Users of a commode chair push themselves up on this pad, with up to 780 N straight down through one palm. It sits on a 22.2 mm steel arm tube with a 1.2 mm wall; from the middle of the tube's axis, the tube is straight for 103 mm each way before it bends down, and two 4.2 x 16 mm tapping screws come up through it at 76 mm, their heads bearing inside the tube on its upper wall. The pad may reach 45 mm inward from the axis, it is wiped with disinfectant, and the yearly need is 120,000.

HDPE stands up to disinfectant, and injection moulding gives a grained, comfortable grip in one piece. The pad is a hollow cap with 2.5 mm walls, 218 mm long and 45 mm at its widest, and its ends slope to a narrower, rounded top. The sides slope by more than 8°, so the grain releases from the mould.

Nine cross ribs, 1.5 mm thick and 19 mm apart, are hollowed to sit on the tube. A palm over four of them presses with 780 / (4 x 1.5 x 22) = 6 MPa. The skin between the ribs is less certain and needs a load test.

Two 8.4 mm bosses with 3.3 mm pilot holes take the screws. Each stands on a rib, which ties it to the side walls. The lower edge stops 3 mm above the tube's axis, so the pad straddles the tube and drops on from above.

CAD program (CadQuery, mm):

```python
"""Arm pad. A hollow cap that straddles the arm tube."""

import cadquery as cq

TUBE_D = 22.2  # 7/8 in steel tube
TUBE_R = TUBE_D / 2
PAD_ROWS = [(3, 215.5, 43), (9.5, 218, 45), (35, 199, 36)]  # height, length, width: lower edge, widest line, top
PAD_ROUND = 9  # the leather grain is etched in the cavity and has no shape of its own
PAD_WALL = 2.5
PAD_SCREW_Y = 76
PAD_BOSS_D, PAD_PILOT, PAD_RIB = 8.4, 3.3, 1.5
PAD_RIBS, PAD_RIB_PITCH = 9, PAD_SCREW_Y / 4


def pad_body(inset, rows):
    sections = [
        cq.Sketch()
        .rect(width - 2 * inset, length - 2 * inset)
        .vertices()
        .fillet(PAD_ROUND + 2 - inset)
        .moved(cq.Location((0, 0, z)))
        for z, length, width in rows
    ]
    body = cq.Workplane("XY").placeSketch(*sections).loft(ruled=True)
    return body.faces(">Z").edges().fillet(PAD_ROUND - inset)


(low, length, width), (widest, *_), (top, *upper) = PAD_ROWS
ceiling = top - PAD_WALL
screws = [(0, -PAD_SCREW_Y), (0, PAD_SCREW_Y)]

ribs = (
    cq.Workplane("XY", origin=(0, 0, ceiling))
    .rarray(1, PAD_RIB_PITCH, 1, PAD_RIBS)
    .rect(width + 10, PAD_RIB + 0.4)
    .extrude(low - ceiling, taper=0.6)
)
bosses = (
    cq.Workplane("XY", origin=(0, 0, ceiling))
    .pushPoints(screws)
    .circle(PAD_BOSS_D / 2 + 0.2)
    .extrude(low - ceiling, taper=0.6)
)
room = (
    pad_body(PAD_WALL, [(low, length + 0.6, width + 0.6), (widest + 1, length, width), (ceiling, *upper)])
    .cut(ribs)
    .cut(bosses)
)

tube = cq.Workplane("XZ").circle(TUBE_R).extrude(length, both=True)
pilot = cq.Solid.makeCone(PAD_PILOT / 2 + 0.2, PAD_PILOT / 2 - 0.14, ceiling)
pilots = cq.Workplane("XY").pushPoints(screws).eachpoint(lambda loc: pilot.moved(loc))

result = pad_body(0, PAD_ROWS).cut(room).cut(tube).cut(pilots)
```
